- Wet-side housing of a pool cleaner's 24 V pump motor, closed on top by a plastic cap. Datum: the cap's flange face; depths run down from it.
- Cap: 88 across, with a spigot 65.8 across and 10 deep. A 2 mm O-ring lies round the spigot at depth 6.5. Four 2.9 mm screws on a 78 circle.
- Stator: 65.9 across, depth 10.5 to 95.5, glued in; has its own flux ring.
- Lower bearing: 22 across, depth 98.5 to 105.5, sliding fit. Below it a wave washer and a flat washer, 20 across, stand on a floor at 108.7.
- Room: a tapered basket, 89 across at the flange and 77.7 at depth 111.
- 16 W of heat must reach the passing water.
- 3 m of chlorinated or salt water outside, dry inside.
- 20,000 a year.

The wall must shed 16 W and lie in salt water for years. Plastic would hold the heat and aluminium would pit, so I take 316 sheet, 1.2 mm thick. Pressure hardly counts: 0.03 MPa on a 33 mm radius gives under 1 MPa in the round wall. The flat floor bends, and with its edge taken as free to turn it sees 1.24 x 0.03 x (33 / 1.2)² = 28 MPa, still far below the 200 MPa or so at which 316 yields.

Drawing makes flange, wall and floor in one piece without a weld. The blank is about 186 mm across for a 66 mm can, too much for one draw, so it goes down in stages.

The can is 98 mm deep, and its inner bottom corner has a 3 mm radius on which the stator stands. A smaller pocket in the floor, 10.7 deep, holds the bearing. A drawn bore isn't true enough for that, so the pocket is drawn at 21.7 and ground to 22.01 where the bearing sits. The flat washer below stays in the drawn part.

The cap's O-ring seals on the smooth upper bore, and the 88 mm flange only takes the four screws.

CAD program (FreeCAD, mm):

```python
"""Pump can. Deep-drawn, with a pocket for the lower bearing."""

import math
import FreeCAD as App
import Part
from FreeCAD import Vector

MOUNT_R = 39
MOUNT_D = 88
CAN_D, CAN_T, CAN_H, CAN_POCKET = 66, 1.2, 98, 10.7
BEARING_D = 22
POCKET_D = BEARING_D + 0.01
POCKET_DRAWN_D = BEARING_D - 0.3
SHIM_T = 2


def polar(r, degrees):
    return r * math.cos(math.radians(degrees)), r * math.sin(math.radians(degrees))


def rod(d, z0, z1, x=0, y=0):
    return Part.makeCylinder(d / 2, z1 - z0, Vector(x, y, z0))


CAN_SCREWS = [polar(MOUNT_R, a) for a in (25, 115, 205, 295)]


def can_form(grow):
    """The drawn can's inside (grow 0) or outside as a solid, with its flange."""
    r, pocket, rim = CAN_D / 2 + grow, POCKET_DRAWN_D / 2 + grow, MOUNT_D
    corners = [((r, -grow), 2.8 - grow), ((r, -CAN_H - grow), 3 + grow), ((pocket, -CAN_H - grow), 2.4 - grow), ((pocket, -CAN_H - CAN_POCKET - grow), 1 + grow)]
    outline = [(rim, -grow), *[p for p, _ in corners], (0, -CAN_H - CAN_POCKET - grow)]
    points = [Vector(x, 0, z) for x, z in outline]

    edges = []
    last = points[0]
    for i, (_, radius) in enumerate(corners, 1):
        p = points[i]
        u = (points[i - 1] - p).normalize()
        v = (points[i + 1] - p).normalize()
        start, end = p + u * radius, p + v * radius
        middle = p + (u + v) * (radius * (1 - math.sqrt(0.5)))
        edges.append(Part.LineSegment(last, start).toShape())
        edges.append(Part.Arc(start, middle, end).toShape())
        last = end
    for p in (points[-1], Vector(0, 0, 5), Vector(rim, 0, 5), points[0]):
        edges.append(Part.LineSegment(last, p).toShape())
        last = p

    half = Part.Face(Part.Wire(edges))
    return half.revolve(Vector(0, 0, 0), Vector(0, 0, 1), 360)


can = can_form(CAN_T).cut(can_form(0))
can = can.common(rod(MOUNT_D, -2 * CAN_H, 0))
can = can.cut(rod(POCKET_D, SHIM_T - CAN_H - CAN_POCKET, -CAN_H))
for x, y in CAN_SCREWS:
    can = can.cut(rod(3.4, -CAN_T, 0, x, y))

result = can.removeSplitter()
Part.show(result)
```
